The serving tray rests on a plate that a load cell weighs. Design that plate; 200 a year.

Datum: the top of the cell's post, on its centre. The post is 26 mm across, and two M6 screws, 15 mm apart front to back, come down through the plate and the post into the cell.

- The plate hangs free inside a steel pan. At its level the pan is about 495 x 290 mm inside, with rounded corners; at the level of the tray's rim it is 500 x 295 mm.
- The pan's floor is 29.7 mm below the datum and flat over 455 x 250 mm.
- Four rubber feet, 30 mm across, 25 mm high and with M5 screws, go under the plate to catch overloads. They mustn't touch in normal use.
- The tray is 440 x 290 mm, but its flat underside is only about 400 x 250 mm. It sits on four glued pads, 20 mm across.

Load: 5 kg, at times with a guest's hand on one corner. Soup gets spilled here.

A flat plate does this, laser-cut from 2.5 mm aluminium, light on the cell and safe from rust. At 440 x 260 mm with 8 mm corners it stays about 15 mm clear of the pan's long sides, so the plate itself doesn't rub. The tray can: 290 mm wide in 295 mm, it has only 2.5 mm a side, and nothing on the plate centres it. Set down further off than that, it leans on the pan and spoils the weighing, so whoever loads it must leave a gap on both long sides.

The post holds it only in the middle. Half the meal, 25 N, comes down through the pads 150 mm out and makes 3.75 N m. If a strip only 60 mm wide carried all of it, the stress would be 3,750 / 62.5 = 60 MPa, which this alloy bears easily.

A hand on a corner is another matter, and there the feet help. They sit at 400 x 200 mm, inside the edge of the pan's flat floor, and hang 4.7 mm above it. Their screws go into clinch nuts in 6.4 mm holes, since 2.5 mm is thin for an M5 thread. Two 6.6 mm holes take the post's screws.

CAD program (FreeCAD, mm):

```python
"""Platform."""

import FreeCAD as App
import Part
from FreeCAD import Vector

SIDES = (1, -1)
CLEAR = {3: 3.4, 4: 4.5, 5: 5.5, 6: 6.6, 8: 9}  # ISO 273 clearance holes
CLINCH_HOLE = 6.4
CELL_SCREW_Y = 7.5
PLATFORM, PLATFORM_T = (440, 260), 2.5
FOOT_PITCH = (400, 200)


def grid(dx, dy, x=0, y=0):
    return [(x + a * dx / 2, y + b * dy / 2) for a in SIDES for b in SIDES]


def holes(*patterns):
    """Cylinders for round holes; each pattern is a diameter and its places."""
    return [
        Part.makeCylinder(d / 2, PLATFORM_T + 2, Vector(x, y, -1))
        for d, places in patterns
        for x, y in places
    ]


def cell_screws(x):
    return [(x, s * CELL_SCREW_Y) for s in SIDES]


PLATFORM_FEET = grid(*FOOT_PITCH)

platform = Part.makeBox(*PLATFORM, PLATFORM_T, Vector(-PLATFORM[0] / 2, -PLATFORM[1] / 2, 0))
corners = [e for e in platform.Edges if abs(e.CenterOfMass.z - PLATFORM_T / 2) < 1e-6]
platform = platform.makeFillet(8, corners)
platform = platform.cut(holes((CLINCH_HOLE, PLATFORM_FEET), (CLEAR[6], cell_screws(0))))

result = platform
Part.show(result)
```
